One outer leg of a three-phase transformer core carries the flux through a set of coils. Measure from the middle of the leg.

- Voltage per turn: 7.97 V at 50 Hz. Flux density at most 1.7 T; the whole core may lose 480 W.
- The coils' former has an oblong bore: two half circles of 68 mm radius, their centres 76 mm apart. Bands, packings and wedges also go inside it, so keep about 2 mm clear.
- Yokes leave to one side, top and bottom, with centre lines at ±270 mm. They are as wide as the leg and built in the same steps. The window between them must be 410 mm high.
- The flux must turn the corner into each yoke with little loss.
- The coils are lowered over the leg from above.
- Hot oil, up to about 100 °C.
- 1,000 a year, two per core.

At 1.7 T the leg needs 7.97 / (4.44 x 50 x 1.7) = 0.0211 m², or 211 cm² of steel, inside an oblong bore.

I fill that bore with six packets, 130, 120, 105, 90, 70 and 50 mm wide, to a depth of 198 mm. Every outer corner then lies about 66 mm from the nearer end centre, 2 mm inside the 68 mm radius. The gross section is 224 cm², about 215 of it steel, which gives 1.67 T. A plain rectangle would waste the rounded ends.

The sheets are grain-oriented steel, 0.23 mm thick: thin, to limit eddy currents, and with the grain along the leg, where it carries flux best.

Both ends are sheared at 45°, so the flux passes from one grain direction to the other across a long joint. In the widest packet the inner edge is 410 mm long, the window's height, and the outer edge 670 mm.

If all the sheets ended in one plane at each corner, that would leave an air gap right through the stack, which multiplies the magnetising current and adds loss. So the joints are stepped: the sheets are stacked in sets of five, each shifted 4 mm along the leg from the last. Only one sheet in five then ends at any one gap, and its neighbours bridge it. The sheets of a packet are still cut alike; they only lie up to 8 mm to each side of the middle one. The outermost tips reach 343 mm from the middle of the leg, 8 mm past the yokes and clear of the core's feet.

I ask the yokes' designer to cut the yoke sheets to match: within each set of five, their 45° ends move along the yoke in the same steps of 4 mm.

The program draws the 800 or so sheets as six solid packets, with every sheet in the place of its set's middle one.

CAD program (CadQuery, mm):

```python
"""Outer limb, its sheets drawn as solid packets."""

import cadquery as cq

BASE_H = 80
PLATE = 5
CUSHION_SET = 8
FLOOR_Z = BASE_H + PLATE
PACKETS = ((130, 49), (120, 65), (105, 78), (90, 86), (70, 94), (50, 99))
WINDOW_H = 410
FOOT_T = 15
FOOT_PAD_T = 4
YOKE_H = PACKETS[0][0]
FOOT_Z = FLOOR_Z + CUSHION_SET
LOW_YOKE_Z = FOOT_Z + FOOT_T + FOOT_PAD_T + YOKE_H / 2
TOP_YOKE_Z = LOW_YOKE_Z + WINDOW_H + YOKE_H
CORE_MID = (LOW_YOKE_Z + TOP_YOKE_Z) / 2


def stacked(sheet):
    """Packets along y; sheet(h) gives the corners of a lamination of half width h."""
    part = cq.Workplane("XZ")
    for width, half_stack in PACKETS:
        packet = (
            cq.Workplane("XZ")
            .polyline(sheet(width / 2))
            .close()
            .extrude(half_stack, both=True)
        )
        part = part.union(packet)
    return part


# Step laps: this is the middle sheet of each set of five; the others are stacked 4 and 8 mm to each side of it along the leg
z = TOP_YOKE_Z - CORE_MID

result = stacked(lambda h: [(h, -z - h), (h, z + h), (-h, z - h), (-h, h - z)])
```
